Nine servos of a small robot are screwed by their ears to 2 mm aluminium sheet. Behind each ear something must take the two screws, because no spanner gets there once the servo is in.

- Two M3 screws, 10 mm apart. They stand 3.5 mm out of the back of the sheet.
- Datum: the line through both screws. The sheet's opening for the servo begins 3.3 to 3.4 mm to one side of it, and the servo's body 3.7 mm.
- The servo's lead, 4.4 mm wide and midway between the screws, comes within 2.2 mm of the line and must pass as the servo goes in. Where it has to go through the sheet, the opening has a notch for it, 5.2 mm wide, that reaches to 1.8 mm from the line.
- The sheet ends 5 mm to the other side of the line, and 9 mm from the midpoint along it.
- A stalled servo puts 82 N on each ear.
- 54 a year.

Clinch nuts would be the usual answer, but their 4.2 mm bore would leave only 3.4 - 2.1 = 1.3 mm of sheet beside the opening. So one loose plate takes both screws. It is bonded behind the sheet, and because it holds two screws it cannot turn.

It is laser cut from 3 mm 6061-T6 and tapped M3. That gives six turns of thread and uses nearly all of the 3.5 mm of screw.

At 6.5 mm wide it just stays back from the opening, and at 17 mm long it stays inside the sheet's end. Straight sides would stand 3.25 mm from the screw line, in the lead's way. A waist 3.9 mm wide and 5 mm long brings them in to 1.95 mm, and the lead passes with 0.25 mm to spare.

CAD program (CadQuery, mm):

```python
"""Nut plate. Bonded behind the sheet, it takes both screws of a servo's ear; its waist lets the servo's lead pass."""

import cadquery as cq

THICK_SHEET = 3
M3 = 3
EAR_ROW = 10
NUT_PLATE, NUT_PLATE_WAIST = (6.5, 17), (3.9, 5)

waist = (
    cq.Workplane("XY")
    .rarray(NUT_PLATE_WAIST[0] + NUT_PLATE[0], 1, 2, 1)
    .rect(NUT_PLATE[0], NUT_PLATE_WAIST[1])
    .extrude(THICK_SHEET)
    .edges("|Z")
    .fillet(0.5)
)

plate = (
    cq.Workplane("XY")
    .rect(*NUT_PLATE)
    .extrude(THICK_SHEET)
    .edges("|Z")
    .fillet(2)
    .cut(waist)
    .faces(">Z")
    .workplane(origin=(0, 0, 0))
    .rarray(1, EAR_ROW, 1, 2)
    .hole(M3)
)

result = plate
```
